This is the frame corner on which a drone's arm folds. Origin on the upright hinge axis at mid-height; x outboard, y away from the aircraft's middle.

Box tubes 30 wide and 50 high enter it: a rail along y, centred on x -43 and ending at y -20 (rear corners only), and a beam along x, centred on y 30 and ending at x -30. M6 bolts pass upright at (-43, -45), (-43, -29), (-79, 28), (-43, 28) and (-79, 56).

The arm leaves at 39° from x, its centre line 38 mm to the latch side of the hinge. Its lugs are 48 high, on a 16 mm pin in flanged bushes (18 outside, 11 long, flange 1). Its flat end stops 42 mm along the arm. A latch lever with a 29 mm fork turns on a 6 mm pin at (21.8, 119.3). A cover needs an M4 thread at (-15, 61).

Load: 600 N upward, 840 mm out. We need 8,000 a year, for both hands.

Everything here can be symmetrical about mid-height, so I make it so: turned over, one casting serves the other hand, and one steel die makes all 8,000. I choose gravity-cast A356 because it can be brought to T6, which a part with 600 N × 0.84 m = 504 N m through it needs.

Two cheeks, 5.85 mm thick, take tubes and lugs in one slot. It is cast at least 1 mm short on each face and milled to 50.3, which leaves 0.15 of glue line at each tube and the same play at each bush flange.

The knuckles thicken to 11.35 mm for the 11 mm bushes. With the whole moment on the pin, the bushes, 61.3 mm apart between their middles, carry 8.2 kN each, or 47 MPa. The stop face, square to the arm, keeps its casting draft and touches only near mid-height, so I don't count on it to share this. A 28 mm thick ear reaches out to the latch pin. The outside has 1° of draft each way from the parting, and the cover's thread is on both cheeks.

The part in FreeCAD (millimetres):

```python
"""Hinge root."""

import FreeCAD as App
import Part
from FreeCAD import Vector
from math import acos, cos, radians, sin, tan

DRAFT = 1.0
Z = Vector(0, 0, 1)
BOTH = (1, -1)
PITCH = {3: 0.5, 4: 0.7, 5: 0.8, 6: 1.0, 8: 1.25}  # ISO metric coarse
CLEAR = {3: 3.4, 4: 4.5, 5: 5.5, 6: 6.6}  # ISO 273 medium
ARM_ANGLE = 39
HINGE_OFFSET = 38
ARM_COS, ARM_SIN = cos(radians(ARM_ANGLE)), sin(radians(ARM_ANGLE))
ROOT_HALF, SLOT_HALF, SLOT_FLOOR, ROOT_TAB = 31, 25.15, 45, -53  # 0.15 of glue line on the tubes
RAIL_IN = 43
LEG_OFF = 56
RAIL_BOLTS = [(-RAIL_IN, -45), (-RAIL_IN, -29)]
BEAM_BOLT, LEG_BOLTS = (-79, 28), [(-RAIL_IN, 28), (-79, LEG_OFF)]
ROOT_COVER_SCREW = (-15, 61)
JOINT_U = 42
KNUCKLE_R = 21
KNUCKLE_HALF = 36.5
BUSH_D = 18
LEVER_U = 92
LEVER_V = 41
LEVER_PIN = 6
EAR_R = 9
EAR_HALF = 14


def spot(axis, a, b, h):
    """The point (a, b) of a sketch that lies square to axis, at h along it."""
    return {"z": Vector(a, b, h), "y": Vector(a, h, b)}[axis]


def rect(a0, a1, b0, b1, r=0):
    return [(a0, b0, r), (a1, b0, r), (a1, b1, r), (a0, b1, r)]


def corners(points):
    """Each corner of an outline (a, b, radius), with the ways in and out."""
    flat = [Vector(p[0], p[1], 0) for p in points]
    for k, p in enumerate(flat):
        yield p, (p - flat[k - 1]).normalize(), (flat[(k + 1) % len(flat)] - p).normalize(), points[k][2] if len(points[k]) > 2 else 0


def inset(points, by):
    """The outline moved inward."""
    turn = 1 if sum(p[0] * q[1] - p[1] * q[0] for p, q in zip(points, points[1:] + points[:1])) > 0 else -1
    moved = []
    for p, a, b, r in corners(points):
        q = p + Z.cross(a + b) * (turn * by / (1 + a.dot(b)))
        moved.append((q.x, q.y, r and max(r - by * (1 if a.cross(b).z * turn > 0 else -1), 0.3)))
    return moved


def sketch(points, h=0, axis="z"):
    """The wire of an outline with rounded corners."""
    stops = []
    for p, a, b, r in corners(points):
        if r:
            half = acos(max(-1, min(1, a.dot(b)))) / 2
            arc = [p - a * (r * tan(half)), p + (b - a).normalize() * (r * (1 / cos(half) - 1)), p + b * (r * tan(half))]
        else:
            arc = [p]
        stops.append([spot(axis, q.x, q.y, h) for q in arc])
    edges = []
    for here, there in zip(stops, stops[1:] + stops[:1]):
        if len(here) == 3:
            edges.append(Part.Arc(*here).toShape())
        if (there[0] - here[-1]).Length > 1e-6:
            edges.append(Part.LineSegment(here[-1], there[0]).toShape())
    return Part.Wire(edges)


def pad(points, start, end, axis="z", draft=0):
    """An extrusion that narrows from start to end by its draft."""
    if draft:
        far = inset(points, abs(end - start) * tan(radians(draft)))
        return Part.makeLoft([sketch(points, start, axis), sketch(far, end, axis)], True, True)
    return Part.Face(sketch(points, start, axis)).extrude(spot(axis, 0, 0, end - start))


def twin_pad(points, half):
    """An extrusion to both sides of the parting, drafted each way."""
    far = inset(points, half * tan(radians(DRAFT)))
    return Part.makeLoft([sketch(far, -half), sketch(points), sketch(far, half)], True, True)


def bore(at, along, d, depth):
    return Part.makeCylinder(d / 2, depth, at, along)


def tapped(at, along, size, depth):
    """A thread of that depth in a hole that is drilled three pitches deeper."""
    pitch = PITCH[size]
    return bore(at, along, size - pitch, depth + 3 * pitch).fuse(bore(at, along, size, depth))


def on_root(u, v, r=0):
    """A point of the spread arm, in the root's sketch."""
    return u * ARM_COS - (v + HINGE_OFFSET) * ARM_SIN, u * ARM_SIN + (v + HINGE_OFFSET) * ARM_COS, r


ROOT_BORES = [
    bore(Vector(0, 0, KNUCKLE_HALF), -Z, BUSH_D, 2 * KNUCKLE_HALF + 8),
    bore(Vector(*on_root(LEVER_U, LEVER_V)[:2], EAR_HALF), -Z, LEVER_PIN + 0.05, 33),
    *[bore(Vector(*at, ROOT_HALF), -Z, CLEAR[6], 66) for at in [*RAIL_BOLTS, BEAM_BOLT, *LEG_BOLTS]],
    *[tapped(Vector(*ROOT_COVER_SCREW, ROOT_HALF * s), Z * -s, 4, 10) for s in BOTH],
]


def root_core():
    """The room between the root's cheeks, as cast."""
    core = pad(rect(-110, 50, 1 - SLOT_HALF, SLOT_HALF - 1), ROOT_TAB - 1, 70, "y", DRAFT)
    return core.common(pad([(-120, -60), (60, -60), (60, 70), (6.5, 70), (-8, SLOT_FLOOR - 1), (-120, SLOT_FLOOR - 1)], -30, 30))


def make_hinge_root(cast=False):
    """Corner of the frame: its cheeks take rail, beam and the arm's lugs. Turned over, it serves the other hand."""
    inner, outer = LEVER_V - EAR_R, LEVER_V + EAR_R
    root = twin_pad([(-58, ROOT_TAB, 5), (-28, ROOT_TAB, 5), (-28, -20, 8), (9, -12, 12), on_root(JOINT_U, -31, 3), on_root(JOINT_U, 31), (-27, 68, 10), (-95, 68, 8), (-95, 15, 6), (-58, -8, 10)], ROOT_HALF)
    ear = twin_pad([on_root(26, 28), on_root(JOINT_U - 2, 28), on_root(JOINT_U - 2, inner), on_root(LEVER_U + EAR_R, inner, EAR_R), on_root(LEVER_U + EAR_R, outer, EAR_R), on_root(78, outer, 20), on_root(34, 41, 6)], EAR_HALF)
    knuckle = twin_pad([(-34, -KNUCKLE_R, 5), (KNUCKLE_R, -KNUCKLE_R, KNUCKLE_R), (KNUCKLE_R, KNUCKLE_R, KNUCKLE_R), (-12, KNUCKLE_R, 20), (-34, 9, 5)], KNUCKLE_HALF)
    root = root.fuse(ear).removeSplitter().fuse(knuckle).removeSplitter()
    root = root.cut(root_core())
    for s in BOTH:
        root = root.cut(pad(rect(-69, -24, 50, 63.5, 4), s * ROOT_HALF, s * 3, draft=3))
    if not cast:
        root = root.cut(pad(rect(-110, 50, -SLOT_HALF, SLOT_HALF), ROOT_TAB - 1, SLOT_FLOOR, "y"))
        for tool in ROOT_BORES:
            root = root.cut(tool)
    return root.removeSplitter()


result = make_hinge_root()
Part.show(result)
```
